The drive unit of a small tug hangs from a crossed roller bearing and swivels 90 degrees each way. This part joins the bearing's inner ring to the unit's top plate.

- Inner ring: bore 55 mm, width 15 mm, outside 84.5 mm, with eight M5 threads on a 65 mm circle.
- The fixed outer ring begins at 85.5 mm diameter, with its lower face level with the inner ring's. The top plate must not rub on it.
- Top plate: 8 mm steel with a 40 mm centre hole and eight 5.5 mm holes on the same 65 mm circle. M5 × 20 screws come from below.
- Seven cables of 3 to 6 mm diameter pass through the middle and twist as the unit turns.
- The wheels' 375 N push acts at the floor, 170 mm below.
- 150 a year.

The top plate is wider than the bearing, so bolted straight on it would scrape the fixed ring. A flange 3 mm thick holds it off. At 79 mm diameter the flange covers the screw circle and stays clear of the outer ring.

A spigot 10 mm high, turned 0.03 mm under the bearing's 55 mm bore, centres the hub. A second spigot, 39.7 mm across and 6 mm deep, finds the hole in the plate. The eight screws clamp all three together, with 20 − 8 − 3 = 9 mm of thread in the ring.

The push tilts the joint with 375 × 0.17 = 64 N m. The most loaded screw sees 4 × 64 / (8 × 0.065) = 490 N, little for an M5. Aluminium 6061 is therefore strong enough, and it turns quickly. The 28 mm bore takes the cables, and its mouths have 2 mm chamfers so that they don't chafe.

The part in CadQuery (millimetres):

```python
"""Swivel hub."""

import cadquery as cq

SLEW_D = 55
SLEW_N = 8
SLEW_PCI = 65
SWIVEL_FLANGE, SWIVEL_UP, SWIVEL_DOWN, SWIVEL_BORE = (79, 3), 10, (40, 6), 28  # hub between bearing and turntable, with a spigot into each
CLEAR = {3: 3.4, 4: 4.5, 5: 5.5, 6: 6.6, 8: 9, 10: 11}

SWIVEL_TOP = SWIVEL_FLANGE[1] + SWIVEL_UP

flange = cq.Workplane("XY").circle(SWIVEL_FLANGE[0] / 2).extrude(SWIVEL_FLANGE[1]).edges("%CIRCLE").chamfer(0.5)
upper = cq.Workplane("XY").circle((SLEW_D - 0.03) / 2).extrude(SWIVEL_TOP).faces(">Z").edges().chamfer(0.5)
lower = cq.Workplane("XY").circle((SWIVEL_DOWN[0] - 0.3) / 2).extrude(-SWIVEL_DOWN[1]).faces("<Z").edges().chamfer(0.5)

# the cables pass through its bore, whose mouths are well broken
hub = (
    flange.union(upper)
    .union(lower)
    .faces(">Z")
    .workplane(origin=(0, 0, 0))
    .hole(SWIVEL_BORE)
    .edges(cq.selectors.RadiusNthSelector(0))
    .chamfer(2)
)

hub = (
    hub.faces(">Z")
    .workplane(origin=(0, 0, 0))
    .polarArray(SLEW_PCI / 2, 0, 360, SLEW_N)
    .hole(CLEAR[5])
)

result = hub
```
